Closing the underside of a robot's base to IP67, this part also carries its electronics; with the origin on the turning axis at floor level and x forwards, the seat lies at z 8, reaches radius 206 mm in front and x −361, y ±151 behind, and has a 1.5 mm sponge gasket squeezed to 1 mm. Its M5 threads are at x −335 and −185, y ±142.5, at x −353.5, y 0, and on radius 197.5 mm at 0°, ±48° and ±96°; the screw heads are 2.8 mm high and nothing may touch the floor. On top it holds two circuit boards by M3 at the corners of 91 by 111 mm about (−278, 48) and 81 by 61 mm about (−278, −73), a cable strap by M5 at (−150, ±20) and an earth lead by M5 at (−315, −25), for 400 bases a year.

Only 8 mm lie between seat and floor. After 1 mm of gasket and 2.8 mm of screw head, a 2.7 mm steel sheet leaves about 1.6 mm free. It is stiff enough to press a soft gasket between ten screws, and needs no bends.

The laser cuts the outline, 1 to 2 mm inside the edge of the seat, and the ten 5.5 mm screw holes.

Boards, strap and earth lead must not add leaks. Their eleven holes, eight of 3 mm and three of 5 mm, are drilled for clinch studs, which are pressed in and shut the holes they stand in. The boards are mounted on the plate at the bench, before it closes the base. DC01 is soft enough for clinching, and powder coating protects it from coolant on the floor. On the upper face a 14 mm circle round the earth stud is masked and stays bare, because paint under the lead's lug would spoil the plate's earth.

CAD program (OpenSCAD, mm):

```openscad
// Bottom plate, drawn upside down: z = 0 is its upper face, which lies 7 mm above the floor; z points down to the floor, and y runs opposite to the base's.

$fn = 360;

CLEAR = 5.5;  // M5
THICK = 2.66;
SADDLE_SPAN = 20;  // from the middle of a saddle to each screw
SADDLE_X = -150;

// Corners of the edge: x, y, radius
EDGE = [[-360, -149, 4], [-139, -149, 4], [-80, -204, 200], [204, -204, 204],
        [204, 204, 204], [-80, 204, 200], [-139, 149, 4], [-360, 149, 4]];

function polar(r, angle) = [r * cos(angle), r * sin(angle)];
function grid(us, vs) = [for (u = us, v = vs) [u, v]];
function both(size) = [-size, size];
function unit(v) = v / norm(v);

SCREWS = concat(grid([-335, -185], both(142.5)), [[-353.5, 0]],
                [for (a = [-96, -48, 0, 48, 96]) polar(197.5, a)]);

// Middle and size; all their screws can be reached through an opening in the top of the base
BOARDS = [[[-278, 48], [100, 120]],  // measuring board
          [[-278, -73], [90, 70]]];  // brake board

function board_holes(size) = grid(both(size.x / 2 - 4.5), both(size.y / 2 - 4.5));

SPACER_PLACES = [for (board = BOARDS, p = board_holes(board[1])) board[0] + p];
EARTH_STUD = [-315, -25];
SADDLE_STUDS = grid([SADDLE_X], both(SADDLE_SPAN));

// Points along the arc at a corner [x, y, radius]
function corner_arc(before, p, after) =
    let (corner = [p.x, p.y],
         r = p.z,
         back = unit([before.x, before.y] - corner),
         ahead = unit([after.x, after.y] - corner),
         half = acos(back * ahead) / 2,
         centre = corner + unit(back + ahead) * r / sin(half),
         start = corner + back * r / tan(half) - centre,
         from = atan2(start.y, start.x),
         turn = 180 - 2 * half,
         side = sign(cross(ahead, back)),
         steps = ceil($fn * turn / 360))
    [for (i = [0 : steps]) centre + polar(r, from + side * turn * i / steps)];

// Straight lines and rounded corners
module outline(points) {
    n = len(points);
    polygon([for (k = [0 : n - 1])
             each corner_arc(points[(k + n - 1) % n], points[k], points[(k + 1) % n])]);
}

module holes(points, d) {
    for (p = points)
        translate(p) circle(d = d);
}

linear_extrude(THICK)
    difference() {
        outline(EDGE);
        holes(SCREWS, CLEAR);
        mirror([0, 1]) {
            // Spacer studs
            holes(SPACER_PLACES, 3);
            // Saddle and earth studs
            holes(concat(SADDLE_STUDS, [EARTH_STUD]), 5);
        }
    }
```
